- Job: the closed front of a cover for one empty 1U space in a 19-inch rack. It spans the gap between two mounting brackets.
- Datum: centre of the front face, y backward, z up.
- Brackets: they lie flat on the outside of both ends, at x = ±221.2 mm, from the front back to y = 63.5 mm.
- Threads for the brackets: bought M4 clinch nuts at y = 44, z = ±12.5 mm in each end, pressed in from inside. Shank 5.4 mm across and 0.9 mm long, body 7.9 mm across. They need a 5.4 mm hole in metal at least 1.0 mm thick and softer than the nut, and bare contact for earthing.
- Neighbouring fronts: 43.66 mm high on a 44.45 mm pitch. Leave a slit of 0.5 to 1.5 mm.
- Load: 30 N backward at mid-face, with supports 450 mm apart. Less than 2 mm of bending, no set.
- Mass: 300 g at most. Depth: 75 mm at most.
- Dry indoor air; silver front.
- 50,000 a year.

The push gives 30 × 450 / 4 = 3,375 N·mm, far too much for a thin flat face. I fold 1.0 mm DC01 steel, the thinnest that the nuts allow, into a channel with lips 10 mm deep. Its second moment is about 440 mm⁴, which gives 61 MPa and 0.6 mm. Lips of 5 mm would bend 4.8 mm and yield.

The ends fold back 63.5 mm, as deep as the brackets, and carry the 5.4 mm nut holes. The lips stop 0.3 mm short of these returns. A 1.8 mm square relief at each corner keeps the bends from crossing.

The bare height is 43.5 mm. Silver powder at 0.08 mm a side brings it to 43.66 mm and the slit to 0.79 mm. The nut seats are masked.

At this volume a progressive die pierces, trims and folds the lips; a brake then folds the returns. The mass is about 250 g. The relieved corners leave pinholes and need push tests.

CAD program (FreeCAD, mm):

```python
"""Body. Origin at the middle of the face; lips and returns point to +y."""

import math

import FreeCAD as App
import Part
from FreeCAD import Vector

COAT = 0.08  # powder, a side
HEIGHT = 43.66 - 2 * COAT
BODY_W, DEPTH = 442.4, 63.5
BODY_T, BODY_R = 1, 0.8  # sheet and inside bend radius
LIP, LIP_CORNER = 10, 1
REAR_CORNER = 4
CORNER_GAP = 0.3  # between a lip's end and the return; the coat about halves it
LIP_L = BODY_W - 2 * (BODY_T + CORNER_GAP)
RELIEF = BODY_T + BODY_R  # a corner lacks only the place where its two bends would cross
RELIEF_R = 0.5  # the die also rounds the root of each relief, which is drawn sharp
HOLE_PITCH = 25
SCREW_Y = 44
HOLE_ZS = (HOLE_PITCH / 2, -HOLE_PITCH / 2)
SHANK_D = 5.4


def folded(width):
    """Section of the face between the ends of two opposite bends."""
    end, flat = width / 2, width / 2 - RELIEF
    outer = RELIEF * math.sqrt(0.5)
    inner = BODY_R * math.sqrt(0.5)

    def arc(*points):
        return Part.Arc(*[Vector(px, py, 0) for px, py in points]).toShape()

    def line(*points):
        return Part.LineSegment(*[Vector(px, py, 0) for px, py in points]).toShape()

    edges = [
        arc((-end, RELIEF), (-flat - outer, RELIEF - outer), (-flat, 0)),
        line((-flat, 0), (flat, 0)),
        arc((flat, 0), (flat + outer, RELIEF - outer), (end, RELIEF)),
        line((end, RELIEF), (end - BODY_T, RELIEF)),
        arc((end - BODY_T, RELIEF), (flat + inner, RELIEF - inner), (flat, BODY_T)),
        line((flat, BODY_T), (-flat, BODY_T)),
        arc((-flat, BODY_T), (-flat - inner, RELIEF - inner), (-end + BODY_T, RELIEF)),
        line((-end + BODY_T, RELIEF), (-end, RELIEF)),
    ]
    return Part.Face(Part.Wire(edges))


def corners(sheet, y):
    """Edges through the thickness of a flat sheet, at the given y."""
    return [
        edge
        for edge in sheet.Edges
        if abs(edge.Length - BODY_T) < 1e-6 and abs(edge.CenterOfMass.y - y) < 1e-6
    ]


x, z = BODY_W / 2, HEIGHT / 2
root = x - RELIEF

# Face with its four bends, which end at the corner reliefs
lips = (
    folded(HEIGHT)
    .rotated(Vector(0, 0, 0), Vector(0, 1, 0), 90)
    .translated(Vector(-root, 0, 0))
    .extrude(Vector(2 * root, 0, 0))
)
returns = (
    folded(BODY_W)
    .translated(Vector(0, 0, RELIEF - z))
    .extrude(Vector(0, 0, 2 * (z - RELIEF)))
)
body = lips.fuse(returns)

# Lips, which run on to the returns and close the corners
shoulder = RELIEF + LIP_L / 2 - root
outline = Part.makePolygon(
    [
        Vector(-root, RELIEF, -z),
        Vector(root, RELIEF, -z),
        Vector(LIP_L / 2, shoulder, -z),
        Vector(LIP_L / 2, LIP, -z),
        Vector(-LIP_L / 2, LIP, -z),
        Vector(-LIP_L / 2, shoulder, -z),
        Vector(-root, RELIEF, -z),
    ]
)
lip = Part.Face(outline).extrude(Vector(0, 0, BODY_T))
lip = lip.makeFillet(LIP_CORNER, corners(lip, LIP))
body = body.fuse(lip).fuse(lip.translated(Vector(0, 0, HEIGHT - BODY_T)))

# Returns, with the holes for the clinch nuts
side = Part.makeBox(BODY_T, DEPTH - RELIEF, HEIGHT, Vector(-x, RELIEF, -z))
side = side.makeFillet(REAR_CORNER, corners(side, DEPTH))
side = side.makeFillet(RELIEF_R, corners(side, RELIEF))
body = body.fuse(side).fuse(side.translated(Vector(BODY_W - BODY_T, 0, 0)))
for hole_z in HOLE_ZS:
    body = body.cut(
        Part.makeCylinder(
            SHANK_D / 2,
            2 * (x + BODY_T),
            Vector(-x - BODY_T, SCREW_Y, hole_z),
            Vector(1, 0, 0),
        )
    )

result = body.removeSplitter()
Part.show(result)
```
